A 90 mm square servomotor, built 1,200 times a year, needs a body that joins its end shields, carries 33.6 N m from the stator, sheds about 165 W and keeps out water jets. Measured from the front joint face, the front shield's 82.92 mm spigot enters 5.5 mm; the rear shield seats at 149 mm with a 77.92 mm spigot, 6.5 mm long; each has an O-ring, a 3 mm dowel at 148° and four M4 screws on a 94 mm circle from 32°, reaching in up to 8.7 mm; the stator, 82.9 mm across, must stop at 106 mm and continues behind at 77.9 mm. Two connectors stand on top at 126.5 mm, 16 mm either side of centre, each with a 16 mm grommet, a 21 x 1 mm O-ring round it and four M2.5 screws 19.8 mm apart, reaching in 3 mm, while M6 mounting bolts with 12 mm washers sit on the diagonals in front, on a 100 mm circle.

The section is the same over the whole length, and a casting's draft would eat the thin wall, so this is a sawn length of extruded 6063-T6, bored in one holding to keep both spigots on one axis.

The 83 mm bore leaves 3.5 mm of wall at the flats. At 106 mm it steps to 78 mm, which does two jobs. The shoulder, with a small undercut, stops the stator squarely. The wall under the connectors grows to 6 mm, so their 5.5 mm deep screw holes stop short of the bore; at 83 mm the inner ones would break through and leak.

The outer rear one on the left, seen from behind, lies across the end of the rear M4 hole at 122°. Drilled 12.6 mm deep like the others, that M4 hole would reach 1.25 mm past its edge and run into it. Both lie outside the O-rings, so no water would get in, but a drill or tap could break there. So that M4 hole ends flat at 10.5 mm, with 9.4 mm of thread for the screw's 8.7 mm; this leaves 0.85 mm between the two.

Four troughs, 16 mm wide and 56 mm long, let the M6 bolts and washers in behind the flange and leave 2.3 mm to the bore, or 1.8 mm at its mouth. Tapered mouths lead the O-rings in. The other M4 threads are 10.5 mm deep, past the longest screw. Small grooves run along two sides and the corners.

CAD program (CadQuery, mm):

```python
"""Housing. z runs rearward from the front joint face and y points up; angles count from +x, counterclockwise seen from behind."""

import math
import cadquery as cq

FRAME = 90
BODY_L = 165.5
FLANGE_T = 9
REAR_T = 7.5
REAR_S = BODY_L - REAR_T
EDGE = 0.3  # broken edges
PITCH = {2: 0.4, 2.5: 0.45, 3: 0.5, 4: 0.7, 6: 1}
DRILL_POINT = 140
TIE_M = 4
TIE_PCD = 94
TIE_ANGLE = 32
TIE_THREAD = 10.5
TIE_SHORT_THREAD, TIE_SHORT_DRILL = 9.4, 10.5  # the rear hole at 122 degrees; flat-bottomed, to end 0.85 short of a connector's screw hole
DOWEL_D = 3
DOWEL_IN = 5
DOWEL_TIGHT = 0.02
DOWEL_ANGLE = 180 - TIE_ANGLE
DOWEL_DRILL = 2.8
DOWEL_DRILL_L = 6.5
HOUSING_L, HOUSING_CORNER_D = REAR_S - FLANGE_T, 111
SIDE_GROOVES, SIDE_GROOVE_W, SIDE_GROOVE_DEPTH = (-21, -15, 15, 21), 2.8, 2.4
CORNER_GROOVES, CORNER_GROOVE_W, CORNER_GROOVE_DEPTH = (-4.2, 0, 4.2), 2.6, 1.6
TROUGH_W, TROUGH_R, TROUGH_END_S, TROUGH_FILLET = 16, 43.8, 65, 3  # room for M6 mounting bolts on ISO 7089 washers
STATOR_BORE, REAR_BORE = 83, 78
MOUTH_L, MOUTH_RISE = 1.2, 0.5  # lead-in for the O-rings
ACTIVE_S, ACTIVE_L = 29, 86
ACTIVE_END_S = ACTIVE_S + ACTIVE_L
UNDERCUT_W, UNDERCUT = 1, 0.2  # at shoulders that a part must sit against
PLUG_X, PLUG_S, PLUG_HOLE_D = 16, 135.5, 16
BASE_HOLES = 19.8
BASE_M = 2.5
BASE_THREAD, BASE_DRILL = 4.8, 5.5  # four pitches past the screws' tips; blind and flat-bottomed, since they lie outside the O-ring


def slope(angle):
    return math.tan(math.radians(angle))


def polar(r, angle, z=0.0):
    return (r * math.cos(math.radians(angle)), r * math.sin(math.radians(angle)), z)


def revolved(points):
    """A solid turned about z, from (diameter, z) corners."""
    section = cq.Workplane("XZ").polyline([(d / 2, z) for d, z in points]).close()
    return section.revolve(360, (0, 0, 0), (0, 1, 0))


def frame_block(corner_d):
    """The square frame with its corners cut to a circle."""
    corners = cq.Workplane("XY").circle(corner_d / 2).extrude(HOUSING_L)
    return cq.Workplane("XY").rect(FRAME, FRAME).extrude(HOUSING_L).intersect(corners)


def drill_depth(m, thread):
    return thread + 3 * PITCH[m]


def tapped_hole(m, thread):
    """A blind tapped hole that runs from z = 0 to -z."""
    core, depth = m - PITCH[m], drill_depth(m, thread)
    return revolved([(0, 0), (m, 0), (m, -thread), (core, -thread), (core, -depth), (0, -depth - core / 2 / slope(DRILL_POINT / 2))])


def drilled_hole(d, depth):
    """A blind hole that runs from z = 0 to -z, and ends in the drill's point."""
    return revolved([(0, 0), (d, 0), (d, -depth), (0, -depth - d / 2 / slope(DRILL_POINT / 2))])


HOUSING_BORE = [
    (STATOR_BORE + 2 * MOUTH_RISE, 0), (STATOR_BORE, MOUTH_L), (STATOR_BORE, ACTIVE_END_S - FLANGE_T),
    (REAR_BORE, ACTIVE_END_S - FLANGE_T), (REAR_BORE, HOUSING_L - MOUTH_L), (REAR_BORE + 2 * MOUTH_RISE, HOUSING_L)]
BASE_SCREWS = [(x + u * BASE_HOLES / 2, PLUG_S + v * BASE_HOLES / 2) for x in (-PLUG_X, PLUG_X) for u in (-1, 1) for v in (-1, 1)]


def housing_extrusion():
    """The extruded section, still without its bore."""
    side_grooves = (
        cq.Workplane("XY")
        .pushPoints([(side * FRAME / 2, y) for side in (-1, 1) for y in SIDE_GROOVES])
        .slot2D(2 * SIDE_GROOVE_DEPTH, SIDE_GROOVE_W)
        .extrude(HOUSING_L)
    )
    corner_grooves = (
        cq.Workplane("XY")
        .pushPoints([(HOUSING_CORNER_D / 2, y) for y in CORNER_GROOVES])
        .slot2D(2 * CORNER_GROOVE_DEPTH, CORNER_GROOVE_W)
        .extrude(HOUSING_L)
    )
    body = frame_block(HOUSING_CORNER_D).cut(side_grooves)
    for k in range(4):
        body = body.cut(corner_grooves.rotate((0, 0, 0), (0, 0, 1), 45 + 90 * k))
    return body


trough = (
    cq.Workplane("XY")
    .center(TROUGH_R + TROUGH_W, 0)
    .slot2D(2 * TROUGH_W, TROUGH_W)
    .extrude(TROUGH_END_S - FLANGE_T)
    .faces(">Z")
    .edges()
    .fillet(TROUGH_FILLET)
)

housing = housing_extrusion().cut(revolved([(0, 0), *HOUSING_BORE, (0, HOUSING_L)]))
housing = housing.cut(
    cq.Workplane("XY", origin=(0, 0, ACTIVE_END_S - FLANGE_T - UNDERCUT_W))
    .circle(STATOR_BORE / 2 + UNDERCUT)
    .extrude(UNDERCUT_W)
)
for k in range(4):
    housing = housing.cut(trough.rotate((0, 0, 0), (0, 0, 1), 45 + 90 * k))

tie_hole = tapped_hole(TIE_M, TIE_THREAD)
front_tie_hole = tie_hole.rotate((0, 0, 0), (1, 0, 0), 180)
for k in range(4):
    housing = housing.cut(front_tie_hole.translate(polar(TIE_PCD / 2, TIE_ANGLE + 90 * k)))
for k in (0, 2, 3):
    housing = housing.cut(tie_hole.translate(polar(TIE_PCD / 2, TIE_ANGLE + 90 * k, HOUSING_L)))
short_tie = cq.Workplane("XY", origin=polar(TIE_PCD / 2, TIE_ANGLE + 90, HOUSING_L))
housing = housing.copyWorkplane(short_tie).pushPoints([(0, 0)]).hole(TIE_M, TIE_SHORT_THREAD)
housing = housing.copyWorkplane(short_tie).pushPoints([(0, 0)]).hole(TIE_M - PITCH[TIE_M], TIE_SHORT_DRILL)

for plane, z, turn in (("YX", 0, 180), ("XY", HOUSING_L, 0)):
    place = polar(TIE_PCD / 2, DOWEL_ANGLE, z)
    drill = drilled_hole(DOWEL_DRILL, DOWEL_DRILL_L).rotate((0, 0, 0), (1, 0, 0), turn)
    housing = (
        housing.cut(drill.translate(place))
        .copyWorkplane(cq.Workplane(plane, origin=place))
        .pushPoints([(0, 0)])
        .cskHole(DOWEL_D - DOWEL_TIGHT, DOWEL_D + 2 * EDGE, 90, DOWEL_IN)
    )

# Under the connectors: ways for the leads, and blind screw holes
top = cq.Workplane("ZX", origin=(0, FRAME / 2, 0))
screws = [(s - FLANGE_T, x) for x, s in BASE_SCREWS]
housing = (
    housing.copyWorkplane(top)
    .pushPoints([(PLUG_S - FLANGE_T, x) for x in (-PLUG_X, PLUG_X)])
    .hole(PLUG_HOLE_D, FRAME / 4)
)
housing = housing.copyWorkplane(top).pushPoints(screws).hole(BASE_M, BASE_THREAD)
housing = housing.copyWorkplane(top).pushPoints(screws).hole(BASE_M - PITCH[BASE_M], BASE_DRILL)

result = housing
```
